A tensioner pulley turns on a sealed ball bearing whose front faces the road dirt of a truck's engine bay, and this part shields that seal without turning. An M10 bolt with a 25 mm washer clamps it with 25 kN on the bearing's inner ring, 24.4 mm in diameter, whose front face is the datum. The pulley's hub turns close by: its lip stands 1.5 mm forward of the datum, from 17 to 21.3 mm radius, and its rivet heads stay 4.8 mm behind it, from 26 mm radius outward. 50,000 a year are called for.

Only the inner ring stands still here, so the cover is a shallow dish clamped on it by the bolt. The centre is flat out to about 12.8 mm radius, enough for the whole washer, with a 10.5 mm hole.

From there the sheet rises 3 mm and passes over the turning hub lip with at least 1.3 mm to spare. At 24.5 mm radius it slopes back down and ends level with the ring's face, about 27 mm from the axis. So the edge reaches past the lip and spray can't hit the seal directly, while the rivet heads stay almost 5 mm away.

I press it from 1 mm DC01 and zinc-plate it. The slopes are open, so it leaves the tool freely, and the hole is pierced after forming.

CAD program (CadQuery, mm):

```python
"""Front dust cover."""

import math

import cadquery as cq

COVER_T = 1
DISH = 3
SHIELD_BENDS = (1, 1.5)
COVER = [(5.25, 0), (13.6, 0), (16.6, DISH), (24.5, DISH), (26, 0)]

# Upper face of the sheet, COVER_T from the lower one
dish_shift = COVER_T * math.tan(math.radians(45) / 2)
rim_angle = math.atan2(DISH, 26 - 24.5)
rim_shift = COVER_T * math.tan(rim_angle / 2)
TOP = [
    (5.25, COVER_T),
    (13.6 - dish_shift, COVER_T),
    (16.6 - dish_shift, DISH + COVER_T),
    (24.5 + rim_shift, DISH + COVER_T),
    (26 + COVER_T / math.sin(rim_angle), 0),
]

# Inner radii of the bends are SHIELD_BENDS, the outer ones are COVER_T larger
first, other = SHIELD_BENDS
bends = [
    (COVER[1], first + COVER_T),
    (TOP[1], first),
    (COVER[2], other),
    (TOP[2], other + COVER_T),
    (COVER[3], other),
    (TOP[3], other + COVER_T),
]

profile = cq.Sketch().polygon(COVER + TOP[::-1] + COVER[:1])
for (x, z), radius in bends:
    corner = cq.selectors.NearestToPointSelector((x, z, 0))
    profile = profile.reset().vertices(corner).fillet(radius)
profile = profile.reset()

result = cq.Workplane("XZ").placeSketch(profile).revolve(360, (0, 0, 0), (0, 1, 0))
```
